This part carries a motor's encoder in a rubber mount, with a turning cover behind. Stations in mm from its front face, angles from the top, clockwise seen from the front.

- Mount: rubber rings grip a rim 100 across and 3 thick; the opening behind is 93.5. Two 3 mm dowels, radius 42, at 90° and 260°, reach 5.4 in; the part slides on them.
- Encoder: 58 body, 50 pilot 4 long, seated at station 37; three M4 threads on radius 21, at 0° and every 120°.
- Coupling: 19 across, stations 8.4 to 33.4. Its clamp screw, at station 29.9 and 6.3 off the axis toward 270°, is turned from 180° and then sealed off.
- Cover ring: 64 bore, against station 37, locked by set screws at 40. Its 3 mm stop pin, radius 36.5, stands 1.5 proud; travel 150° or more either way of 45°.
- Cover: 64 bore from station 43.5, 6 long, sealed.
- 3,000 a year.

The shape is a cup that opens forward over the coupling, with a hollow nose behind for the encoder. Die casting in A380 gives both hollows at once. The rim, seats and nose are then turned.

A 4 mm wall ahead of station 37 takes the encoder's screws. The pilot sits in a 50.04 mm recess, 3 mm deep, and a 24 mm hole clears the coupling. The body is 92 mm across, 0.75 mm clear of the mount all round. The dowel holes are 3.02 mm, so the part slides without rattling, and 6 mm deep.

The nose is 63.9 mm, so the ring and cover turn on it. A track 0.45 mm deep takes the set screws' marks, which would otherwise jam the ring, and an O-ring groove seals the cover. The stop pin runs in an arc groove, 1.8 mm deep, that allows 165° either way. An M6 hole lets a straight key reach the coupling's screw, and a plug closes it.

CAD program (CadQuery, mm):

```python
"""Adapter. Z runs to the rear from the front face; X points to the top, where angles begin."""

from math import cos, radians, sin, tan
import cadquery as cq

STOCK = 0.6  # on the machined faces of die castings
DRAFT = 1
LEAD_IN = 0.5
PILOT_PLAY, TURN_PLAY = 0.04, 0.1
SLIDE_PLAY = 0.02
GROOVE_W = 2
GROOVE_DEPTH = 1.15
M4_CLEAR = 4.5
M6_D = 6
FLANGE_T = 10
WEB = 4
BODY_AT, BODY_L = FLANGE_T, 205
SHIELD_AT = BODY_AT + BODY_L
SHIELD_L = 37
DOWEL_D = 3
DOWEL_DEPTH = 6
HOUSING_AT = SHIELD_AT + SHIELD_L
HOUSING_END = 51
COLLAR_T = 9
COLLAR_RECESS = 4.8
RING_PILOT_L = 1.2
COLLAR_AT = HOUSING_AT + HOUSING_END - COLLAR_RECESS
RING_AT = COLLAR_AT + COLLAR_T
DAMPER_GAP = 1.6
ADAPTER_AT, ADAPTER_D, ADAPTER_L = RING_AT - RING_PILOT_L + DAMPER_GAP, 92, 37
NOTCH_W, NOTCH_L, NOTCH_R, NOTCH_ANGLE = 8, 16, 43.4, 45
ADAPTER_RIM_D, ADAPTER_RIM_T, ADAPTER_BORE, ADAPTER_HOLE_D = 100, 3, 83, 24
MOUNT_DOWEL_R, MOUNT_DOWEL_ANGLES, MOUNT_RIB_D = 42, (90, 260), 7  # centre and clock the adapter, which slides on them between its rubber rings
NOSE_D, NOSE_BORE, NOSE_L, NOSE_TRACK_W, NOSE_TRACK_DEPTH, NOSE_GROOVE = 64, 59, 12, 4, 0.5, 8.3
GRUB_Z = 3
STOP_R = 36.5
STOP_ANGLE = 45
STOP_SWING = 165
STOP_GROOVE_W = 4.763
STOP_GROOVE_DEPTH = 1.8
ENCODER_PILOT_D = 50
ENCODER_SEAT_DEPTH = 3
ENCODER_PCD = 42
COUPLING_AT = 316
COUPLING_L = 25
COUPLING_HUB_L = 7
COUPLING_SCREW_Y = -6.3
PLUG_Z, PLUG_L = COUPLING_AT + COUPLING_L - COUPLING_HUB_L / 2 - ADAPTER_AT, 6  # in line with the screw of the encoder's hub


def polar(r, angle):
    return r * cos(radians(angle)), r * sin(radians(angle))


def ring_of(r, count, start=0):
    return [polar(r, start + 360 * k / count) for k in range(count)]


def slope(height, angle=DRAFT):
    return height * tan(radians(angle))


MOUNT_DOWEL_PLACES = [polar(MOUNT_DOWEL_R, angle) for angle in MOUNT_DOWEL_ANGLES]
ENCODER_SCREW_PLACES = ring_of(ENCODER_PCD / 2, 3)


def turned(section):
    """A solid of revolution about Z through (diameter, z)."""
    return cq.Workplane("XZ").polyline([(d / 2, z) for d, z in section]).close().revolve(360, (0, 0, 0), (0, 1, 0))


def band(inner_d, outer_d, z0, z1):
    return cq.Workplane("XY", origin=(0, 0, z0)).circle(outer_d / 2).circle(inner_d / 2).extrude(z1 - z0)


def o_ring_groove(d, z):
    return band(d - 2 * GROOVE_DEPTH, d + 1, z, z + GROOVE_W)


def drafted_pin(d, z0, z1, place, angle=DRAFT):
    """A boss or core pin of diameter d at z0 that narrows toward z1, below it."""
    height = z0 - z1
    return cq.Workplane(obj=cq.Solid.makeCone(
        d / 2, d / 2 - slope(height, angle), height, cq.Vector(*place, z0), cq.Vector(0, 0, -1)))


def step_up(d, z, edge=LEAD_IN):
    """A shoulder's chamfered edge, where the diameter d begins at z and goes on toward the rear."""
    return [(d - 2 * edge, z), (d, z + edge)]


def step_down(d, z, edge=LEAD_IN):
    return [(d, z - edge), (d - 2 * edge, z)]


NOSE_END = ADAPTER_L + NOSE_L
ADAPTER_OUTSIDE = [(ADAPTER_D, ADAPTER_RIM_T), *step_down(ADAPTER_D, ADAPTER_L, 0.3),
                   (NOSE_D - TURN_PLAY, ADAPTER_L), *step_down(NOSE_D - TURN_PLAY, NOSE_END)]
ADAPTER_RIM = [*step_up(ADAPTER_RIM_D, 0, 0.3), (ADAPTER_RIM_D, ADAPTER_RIM_T)]
ENCODER_SEAT = [(NOSE_BORE + 0.6, NOSE_END), (NOSE_BORE, NOSE_END - 0.3), (NOSE_BORE, ADAPTER_L + ENCODER_SEAT_DEPTH),
                (ENCODER_PILOT_D + PILOT_PLAY + 2 * LEAD_IN, ADAPTER_L + ENCODER_SEAT_DEPTH), (ENCODER_PILOT_D + PILOT_PLAY, ADAPTER_L + ENCODER_SEAT_DEPTH - LEAD_IN),
                (ENCODER_PILOT_D + PILOT_PLAY, ADAPTER_L)]
NOSE_TRACK_Z = ADAPTER_L + GRUB_Z - NOSE_TRACK_W / 2
PLUG_MOUTH = cq.Plane(origin=(-ADAPTER_D / 2, COUPLING_SCREW_Y, PLUG_Z), xDir=(0, 0, 1), normal=(-1, 0, 0))


def casting_core():
    """The drafted cavity and web hole, with the dowel ribs left standing in it."""
    s, wall = STOCK, ADAPTER_L - WEB
    core = turned([
        (0, -s), (ADAPTER_BORE, -s), (ADAPTER_BORE - 1.4, wall), (ADAPTER_HOLE_D, wall),
        (ADAPTER_HOLE_D + 0.4, ADAPTER_L + s), (0, ADAPTER_L + s)])
    core = core.edges(cq.selectors.RadiusNthSelector(-2)).fillet(2)  # round the cavity's floor
    for place in MOUNT_DOWEL_PLACES:
        core = core.cut(drafted_pin(MOUNT_RIB_D + 2 * slope(wall), wall + 1, -s, place))
    return core


def stop_groove():
    inner, outer = STOP_R - STOP_GROOVE_W / 2, STOP_R + STOP_GROOVE_W / 2
    start, end = STOP_ANGLE - STOP_SWING, STOP_ANGLE + STOP_SWING
    return (
        cq.Workplane("XY", origin=(0, 0, ADAPTER_L))
        .moveTo(*polar(outer, start))
        .threePointArc(polar(outer, STOP_ANGLE), polar(outer, end))
        .tangentArcPoint(polar(inner, end), relative=False)
        .threePointArc(polar(inner, STOP_ANGLE), polar(inner, start))
        .tangentArcPoint(polar(outer, start), relative=False)
        .close()
        .extrude(-STOP_GROOVE_DEPTH)
    )


adapter = turned([(0, 0), *ADAPTER_RIM, *ADAPTER_OUTSIDE, *ENCODER_SEAT, (0, ADAPTER_L)]).cut(casting_core())

notch = (
    cq.Workplane("XY", origin=(0, 0, ADAPTER_L - NOTCH_L))
    .placeSketch(
        cq.Sketch().rect(NOTCH_W, NOTCH_W).vertices().fillet(0.8).reset()
        .moved(cq.Location(cq.Vector(NOTCH_R + NOTCH_W / 2, 0, 0)))
    )
    .extrude(NOTCH_L + 1, taper=-DRAFT)
)
for k in range(3):
    adapter = adapter.cut(notch.rotate((0, 0, 0), (0, 0, 1), NOTCH_ANGLE + 120 * k))

adapter = (
    adapter
    .cut(o_ring_groove(NOSE_D, ADAPTER_L + NOSE_GROOVE))
    .cut(band(NOSE_D - 2 * NOSE_TRACK_DEPTH, NOSE_D, NOSE_TRACK_Z, NOSE_TRACK_Z + NOSE_TRACK_W))
    .cut(cq.Workplane("XY").pushPoints(ENCODER_SCREW_PLACES).circle(M4_CLEAR / 2).extrude(NOSE_END))
    .cut(cq.Workplane("XY").pushPoints(MOUNT_DOWEL_PLACES).circle((DOWEL_D + SLIDE_PLAY) / 2).extrude(DOWEL_DEPTH))
    .cut(stop_groove())
    .cut(cq.Workplane(PLUG_MOUTH).circle(M6_D / 2).extrude(-(PLUG_L + 3)))  # lets the key reach the coupling
)

result = adapter
```
